Opponents' punches land on this front shield of a boxing robot's chest, with about 11 N at the end of a paddle. It closes the gap between two decks behind it. From the robot's mid-plane and the lower deck's underside, the lower deck fills y = 0 to 2 mm, is 108 mm wide and offers M2 threads at (±50.5, 5.5). The upper one fills y = 36.5 to 38.5, is 98 mm wide and has threads at (±39.5, 34). Both decks have tabs at x = ±30 that stand 1 mm forward, 4 mm wide and 2 thick. The shield is indoors and must come off for repairs. One robot takes one, so 20 are made a year.

A punch bends the plate between the two decks, over about 35 mm. The weakest place is beside the round opening of 20 mm that I put on the left. If only 15 mm of width works there, 11 N × 35 / 4 = 96 N mm acts on 15 × 2² / 6 = 10 mm³, or about 10 MPa. PETG 2 mm thick has a wide margin for that, though real knocks are sharper and need a test.

The outline tapers from 114 mm at the foot to 100 at the top, so it covers both decks' ends. Four pockets in the rear face, 1.25 mm deep with 0.1 mm of play a side, drop over the tabs. They carry sideways and vertical shear, and the four screws only hold the plate on. I print it on its front face, which puts the pockets on top and needs no support.

The part in FreeCAD (millimetres):

```python
"""Chest guard. x across, y up, z forward."""

import FreeCAD as App
import Part
from FreeCAD import Vector

SIDES = (-1, 1)
PLATE = 2
RAIL_TOP = 7  # the cutters for round holes are four times as long, to go right through
TENON = 4
MORTISE_DEPTH = 1.25
FIT = 0.1
CLEAR = 2.5
PELVIS_TOP = 289
WAIST_FACE = PELVIS_TOP - PLATE
BEARING_W = 4
SEAT_T = 1.5
BEARING_Z = PLATE + SEAT_T
BEARING_TOP = BEARING_Z + BEARING_W
FLOOR_Z = WAIST_FACE + BEARING_TOP
FLOOR_SCREW_Z = 300
DECK_TOP = 333
GUARD_W = (114, 100)  # at its foot and top
GUARD_FOOT_X, GUARD_TOP_X, GUARD_TENON_X = 50.5, 39.5, 30
GUARD_HOLE, GUARD_HOLE_AT = 20, (28.5, 315.5)
GUARD_DECK_SCREW = 4.5


def belt(points, r):
    """An outline that runs round circles of radius r at those points."""
    corners = [Vector(x, y, 0) for x, y in points]
    return Part.Face(Part.makePolygon(corners + corners[:1])).makeOffset2D(r)


def mirrored(*points):
    """The points of an outline's right half, from below upward, followed by those of its left half."""
    return (*points, *((-x, y) for x, y in reversed(points) if x))


def plate(outline, thickness=PLATE):
    return outline.extrude(Vector(0, 0, thickness))


def holes(points, d):
    return [Part.makeCylinder(d / 2, 4 * RAIL_TOP, Vector(x, y, -2 * RAIL_TOP)) for x, y in points]


def mortises(points, face=PLATE, depth=MORTISE_DEPTH, width=PLATE):
    """Seats for tenons, sunk into that face; their length lies along x."""
    length, breadth = TENON + 2 * FIT, width + 2 * FIT
    return [Part.makeBox(length, breadth, 2 * depth, Vector(x - length / 2, y - breadth / 2, face - depth)) for x, y in points]


high = DECK_TOP - FLOOR_Z
guard = plate(belt(mirrored((GUARD_W[0] / 2 - 1, 1), (GUARD_W[1] / 2 - 1, high - 1)), 1))
cutters = holes([(GUARD_HOLE_AT[0], GUARD_HOLE_AT[1] - FLOOR_Z)], GUARD_HOLE)
cutters += holes([(s * x, y) for s in SIDES for x, y in ((GUARD_FOOT_X, FLOOR_SCREW_Z - FLOOR_Z), (GUARD_TOP_X, high - GUARD_DECK_SCREW))], CLEAR)
cutters += mortises([(s * GUARD_TENON_X, y) for s in SIDES for y in (PLATE / 2, high - PLATE / 2)], face=0)

result = guard.cut(cutters)
Part.show(result)
```
